A solderless breadboard has to stand out in front of a robot car, and this piece carries it. Learners also bolt their own M3 parts to it, at places of their choosing across its width.

Take the midpoint between its two fixing threads as datum. They are M3, 52 mm apart across the car, in the lid's flat top.
- The flat top supports the piece to 18.3 mm ahead of the datum; beyond that it hangs free.
- The breadboard is 82.5 mm across and 54.5 long, stuck down by its back, its middle 41.3 mm ahead.
- Posts either side leave 74 mm between them. Rubber trim on the lid begins 5.7 mm behind the datum. End no more than 85 mm ahead.

Parts are pressed into the breadboard with up to 15 N, at worst on its front edge, 68.5 mm ahead. It must not take a set. Classroom use, 3,000 a year.

Fixing M3 parts anywhere across the width calls for slots, and the slots decide the strength. I use six rows, 3.4 mm wide at 14.4 mm pitch, in a plate of 64 x 81 mm. The rearmost row takes the fixing screws, and the foremost stays open ahead of the breadboard.

A full slot is 56 mm long and leaves 4 mm of metal at each side. At the row 28.8 mm ahead, 15 N on the board's front edge gives 15 x 39.7 = 596 N mm. On 8 mm of width, 2 mm sheet sees 112 MPa; 1.5 mm would see 199, beyond the 190 or so at which 5052-H32 yields. So it is 2 mm; corner presses are to be tested.

The first and last rows are parted by a 2.6 mm bridge. Without it, the 2.8 mm strip at the plate's edge would span 56 mm unsupported. The plate is laser cut, deburred and powder coated, with 5 mm corners.

The model, in CadQuery:

```python
"""Nose plate. The origin is the middle of its underside and the front points to -y; the brief's datum lies at (0, 36, 0)."""

import cadquery as cq

NOSE_W, NOSE_L, NOSE_T, NOSE_R = 64, 81, 2, 5
NOSE_ROWS, NOSE_PITCH, NOSE_SLOT, NOSE_BRIDGE = 6, 14.4, (56, 3.4), 2.6

length, width = NOSE_SLOT
nose = (
    cq.Workplane("XY")
    .box(NOSE_W, NOSE_L, NOSE_T, centered=(True, True, False))
    .edges("|Z")
    .fillet(NOSE_R)
    .faces(">Z")
    .workplane()
    .rarray(1, NOSE_PITCH, 1, NOSE_ROWS - 2)
    .slot2D(length, width)
    .cutThruAll()
    .faces(">Z")
    .workplane()
    .rarray((length + NOSE_BRIDGE) / 2, NOSE_PITCH * (NOSE_ROWS - 1), 2, 2)
    .slot2D((length - NOSE_BRIDGE) / 2, width)
    .cutThruAll()
)

result = nose
```
